A 13 kg battery in an outdoor robot is held down by two sheet-steel clamps, one at each side. The steel must not hammer on the battery case, and the clamps and case vary a little in height.

Datum: the centre of the battery's flat top.
- Each clamp has a tongue 44 mm wide, parallel to the top and 2 mm above it. Its flat underside runs from 80 to 121 mm out from the datum. The clamp's leg, 44 mm wide and 1.9 mm thick, rises 232 mm beside the battery from its screwed foot, and nothing keeps it from leaning outward.
- The part fills that gap and stays with the clamp when the battery is taken out.
- Load: bounces that lift the battery with a net 1 g, shared by both clamps.
- -20 to +45 °C, damp.
- Two per robot, 300 a year.

A hard shim would rattle as soon as the gap grew, so the part has to be a spring. Closed-cell foam does that, and it takes up no water. It is laser-cut from sheet and can be bonded to the clamp.

The pad is 3 mm thick for a gap of 2 mm, so between rigid faces it would be squeezed by a third. Once its leg has the flange asked for below, the clamp gives only a little, which leaves over a fifth, and the pad keeps touching if the gap opens by some tenths. It measures 36 by 40 mm, which leaves 2 mm at the tongue's sides and end, and 3 mm before the clamp's bend. Rounded corners of 4 mm are less likely to peel.

A 1 g bounce puts 13 × 9.81 / 2 = 64 N on each pad. Over about 1,430 mm² that is 45 kPa, so the foam is a grade that gives 60 kPa at a quarter squeeze, to carry this with something in hand.

A clamp with a plain leg is too limber for that. With 64 N at 24.4 mm from its leg, the tongue lifts by 64 × 24.4² × 232 / (210,000 × 25.1) = 1.7 mm. So firm a foam would push the tongue up until only about 0.25 mm of squeeze and less than 30 N were left, and the battery would hop on its tray in a 1 g bounce. So the clamp's designer is asked for a flange 10 mm deep, folded outward along both edges of the leg and stopping 4 mm short of foot and tongue, which makes the leg over 20 times as stiff. The tongue then lifts by only about 0.3 mm at 64 N, most of it from the bends, the tongue and the foot. The pad settles at a squeeze of 0.65 mm, where the foam gives 60 × 0.65 / 0.75 = 52 kPa, or 74 N, and the battery stays on its tray.

CAD program (OpenSCAD, mm):

```openscad
// Battery pad, of closed-cell foam that gives 60 kPa at a quarter squeeze.

$fn = 96;

PAD_GAP = 2;
FOAM = 1.5;

function pair(size, middle = 0) = [middle - size / 2, middle + size / 2];

// A box between limits, with upright corners of radius r.
module block(xs, ys, zs, r = 0) {
    translate([xs[0], ys[0], zs[0]])
        linear_extrude(zs[1] - zs[0])
            offset(r) offset(delta = -r)
                square([xs[1] - xs[0], ys[1] - ys[0]]);
}

block([82, 118], pair(40), [0, FOAM * PAD_GAP], r = 4);
```
